Each side door of a track machine is held up by a gas strut. This part anchors the strut's lower end on a frame beam.

- The beam is a steel tube with a flat top, 50 wide. The strut's pivot lies 33 above that top and 64 from the beam's end, square to the beam's length.
- The strut's eye is 20 wide. It starts 4 from one long edge of the beam and ends 24 from it; the anchor must stand beyond the eye, on the remaining 26.
- The pivot is a shoulder screw with an M6 thread, 11 long, which enters the anchor from the eye's side.
- The strut pushes with 350 N, at 20° to 27° from upright as the door moves, in the plane along the beam.
- Outdoors, with dust and rain. The frame is painted as a whole.
- 40 a year.

A single upright plate is enough, because the eye hangs on one side of it. It is laser-cut from 8 mm S235, tapped M6 right through, and welded to the beam's top before the frame is painted.

The plate widens from the rounded head to 48 at the weld, which faces the strut's sideways push of 350 × sin 27° = 159 N. The metal reaches 12 above the pivot.

The eye's middle stands 10 from the plate's face, so 14 from its mid-plane. The upright part of the push, at most 350 × cos 20° = 329 N, therefore bends it by 329 × 14 = 4,600 N mm. The weakest section is at the tapped hole, about 26 net by 8, with a modulus of 276 mm³: 17 MPa. The 8 thickness also gives the M6 thread more than its own diameter of engagement.

The part in build123d (millimetres):

```python
"""Strut foot."""

from math import radians, sin, tan
from build123d import *

STRUT_T = 8
STRUT_RISE = 33
CUT = Mode.SUBTRACT
HANGING = (Align.CENTER, Align.CENTER, Align.MAX)


def level(z):
    return Plane.XY.offset(z)


def outline(*corners):
    """A closed sketch through corners (x, y); a third number rounds the corner, or chamfers it if negative."""
    points, edges, ends = [Vector(c[0], c[1]) for c in corners], [], []
    for k, (p, corner) in enumerate(zip(points, corners)):
        r = corner[2] if len(corner) > 2 else 0
        a, b = (points[k - 1] - p).normalized(), (points[(k + 1) % len(points)] - p).normalized()
        half = radians(a.get_angle(b)) / 2
        back = r / tan(half) if r > 0 else -r
        middle = p + (a + b).normalized() * (r / sin(half) - r) if r > 0 else None
        ends.append((p + a * back, middle, p + b * back))
    for (first, middle, last), following in zip(ends, ends[1:] + ends[:1]):
        if middle is not None:
            edges.append(Edge.make_three_point_arc(first, middle, last))
        elif (last - first).length > 1e-6:
            edges.append(Edge.make_line(first, last))
        if (following[0] - last).length > 1e-6:
            edges.append(Edge.make_line(last, following[0]))
    face = Face(Wire(edges))
    return face if face.normal_at().Z > 0 else -face


def both_sides(*corners):
    """The corners of the right half, followed by their mirror images."""
    return [*corners, *[(-c[0], *c[1:]) for c in reversed(corners)]]


def holes(plane, spots, d, depth):
    with Locations(plane), Locations(*spots):
        Cylinder(d / 2, depth, align=HANGING, mode=CUT)


O = [(0, 0)]


def strut_plate(*corners):
    """The strut's pin is at the origin, and the welded edge at y = STRUT_RISE."""
    with BuildPart() as p:
        extrude(outline(*corners), STRUT_T)
        holes(level(STRUT_T), O, 6, STRUT_T)
    return p.part


result = strut_plate(*both_sides((13, -12, 10), (24, STRUT_RISE)))
```
